The hub of a spraying drone has two flat plates, and pillars between its arms keep them apart.
1. The plates' facing sides are 38 mm apart, the same as the arm clamps beside the pillars.
2. From above, an M3 x 8 screw passes a 2 mm plate.
3. From below, an M3 x 12 screw passes a 2.2 mm plastic cover and a 3 mm plate. It is undone whenever the cover comes off.
4. Each screw is tightened to about 1 kN.
5. The nearest arm clamp is 6.4 mm from the pillar's axis.
6. Mass counts, and the hub gets damp with fertiliser mist.
7. 14,000 pieces a year.

Length is the size that matters: a pillar shorter or longer than the clamps would bow the plates. I therefore saw 6 mm round 6061 bar slightly long and face both ends on the lathe to 38 mm, then anodise it against the mist.

Six millimetres leaves about 21 mm2 round an M3 thread, so 1 kN of screw force gives 47 MPa, far below what 6061 bears. It also leaves 3.4 mm to the nearest clamp.

The upper screw enters by 6 mm and the lower by 6.8 mm. Both ends are tapped 10 mm deep in holes drilled to 12 mm, so neither screw can bottom before its head is tight, and the pillar fits either way up. Aluminium threads also stand repeated removal of the cover better than plastic ones. The ends have 0.3 mm chamfers.

CAD program (CadQuery, mm):

```python
"""Standoff."""

import cadquery as cq

CLAMP_H = 19
STANDOFF_D, STANDOFF_THREAD, STANDOFF_DRILLED = 6, 10, 12

standoff = (
    cq.Workplane("XY")
    .circle(STANDOFF_D / 2)
    .extrude(2 * CLAMP_H)
    .edges("%CIRCLE")
    .chamfer(0.3)
)
for end in ("<Z", ">Z"):
    standoff = (
        standoff.faces(end)
        .workplane(origin=(0, 0, 0))
        .cboreHole(2.5, 3, STANDOFF_THREAD, depth=STANDOFF_DRILLED)
    )

result = standoff
```
